Your part is the magnet body of a motor's spring-applied holding brake. Springs press a steel armature away from it onto a friction disc; the coil pulls it back across 0.2 mm.

Datum is the bracket's mounting face, with a 104 mm bore, 3 mm deep, and bosses on a 90 mm circle at 0, 120 and 240 degrees. The pole face must lie at 18 mm.

The coil's cup is 52.2 mm inside, 77.8 outside and 13.3 long; its wires leave 32 mm above the axis in a 7 mm soft bush. Six 6.5 mm springs give 65 N each at 13 mm length. Three 8 mm spacers stand on the 90 mm circle at 60, 180 and 300 degrees.

A 30 mm hub turns on the axis from 15 mm on; the housing is 109 mm inside. Brake torque is 9.3 N m. 6,000 a year.

The body is the coil's iron path, so it is mild steel, turned from a slug. The pocket and all holes are then milled from the pole face.

The pocket runs from 52 to 79 mm and is 13.5 deep. The inner pole centres the cup with 0.1 mm a side; the looser outside leaves room for resin. The floor is 4.5 mm thick, which gives the flux π × 52 × 4.5 = 735 mm² where it turns outward.

Outside, 108 mm nearly fills the housing; a 32 mm bore clears the hub by 1 mm. A 103.92 mm pilot centres the body.

Springs and screws share the 90 mm circle. Six 7 mm spring holes are 12.8 deep, so with the 0.2 gap each spring stands at 13 mm. Three counterbores sink the M4 heads under the pole face, and three M4 threads between them hold the spacers. The wires leave by a 6.8 mm hole that grips their bush.

CAD program (CadQuery, mm):

```python
"""Brake body."""

import math
import cadquery as cq

SPIGOT_L, LEAD_IN, HOLE_LEAD = 3, 0.5, 0.3
SPIGOT_PLAY = 0.08
PITCH = {2: 0.4, 3: 0.5, 4: 0.7, 5: 0.8, 6: 1, 16: 1.5}  # ISO metric threads
CLEAR = {2: 2.4, 3: 3.4, 4: 4.5, 5: 5.5, 6: 6.6}  # ISO 273 clearance holes
BRAKE_LEAD_R = 32
BRAKE_LEAD_D = 6.8
BRAKE_OD, BRAKE_D, BRAKE_L, BRAKE_BORE, BRAKE_PCD, BRAKE_M, BRAKE_GAP = 108, 104, 18, 32, 90, 4, 0.2
BRAKE_HEAD_D = 8
BRAKE_HEAD_DEPTH = 4.5
SPACER_THREAD = 11
COIL_ID = 52
COIL_OD = 79
COIL_DEPTH = 13.5
SPRINGS = 6
SPRING_L = 13
SPRING_HOLE = 7


def polar(radius, degrees):
    return radius * math.cos(math.radians(degrees)), radius * math.sin(math.radians(degrees))


def pattern(pcd, count, first):
    return [polar(pcd / 2, first + 360 * k / count) for k in range(count)]


BRAKE_HOLES, SPACER_HOLES, SPRING_HOLES = pattern(BRAKE_PCD, 3, 0), pattern(BRAKE_PCD, 3, 60), pattern(BRAKE_PCD, SPRINGS, 30)
BRAKE_LEAD_HOLE = (0, BRAKE_LEAD_R)

BRAKE_R, BRAKE_STEP = (BRAKE_D - SPIGOT_PLAY) / 2, SPIGOT_L + LEAD_IN
BRAKE_LINE = [(BRAKE_R - LEAD_IN, 0), (BRAKE_R, LEAD_IN), (BRAKE_R, BRAKE_STEP), (BRAKE_OD / 2 - LEAD_IN, BRAKE_STEP), (BRAKE_OD / 2, BRAKE_STEP + LEAD_IN),
              (BRAKE_OD / 2, BRAKE_L - LEAD_IN), (BRAKE_OD / 2 - LEAD_IN, BRAKE_L)]
SPRING_FLOOR = BRAKE_L + BRAKE_GAP - SPRING_L

coil = (
    cq.Workplane("XY", origin=(0, 0, BRAKE_L - COIL_DEPTH))
    .circle(COIL_OD / 2)
    .circle(COIL_ID / 2)
    .extrude(COIL_DEPTH)
)

part = (
    cq.Workplane("XZ")
    .polyline([(BRAKE_BORE / 2, 0), *BRAKE_LINE, (BRAKE_BORE / 2, BRAKE_L)])
    .close()
    .revolve(360, (0, 0, 0), (0, 1, 0))
    .cut(coil)
    .faces(">Z")
    .edges()
    .filter(lambda e: round(2 * e.radius()) in (COIL_ID, COIL_OD))
    .chamfer(HOLE_LEAD)
)

part = (
    part.faces(">Z")
    .workplane(origin=(0, 0, BRAKE_L))
    .pushPoints([BRAKE_LEAD_HOLE])
    .hole(BRAKE_LEAD_D)
    .pushPoints(SPRING_HOLES)
    .cskHole(SPRING_HOLE, SPRING_HOLE + 2 * HOLE_LEAD, 90, depth=BRAKE_L - SPRING_FLOOR)
    .pushPoints(BRAKE_HOLES)
    .cboreHole(CLEAR[BRAKE_M], BRAKE_HEAD_D, BRAKE_HEAD_DEPTH)
    # Threads, drilled three pitches deeper
    .pushPoints(SPACER_HOLES)
    .cskHole(BRAKE_M, BRAKE_M + 2 * HOLE_LEAD, 90, depth=SPACER_THREAD)
    .pushPoints(SPACER_HOLES)
    .hole(BRAKE_M - PITCH[BRAKE_M], SPACER_THREAD + 3 * PITCH[BRAKE_M])
)

result = part
```
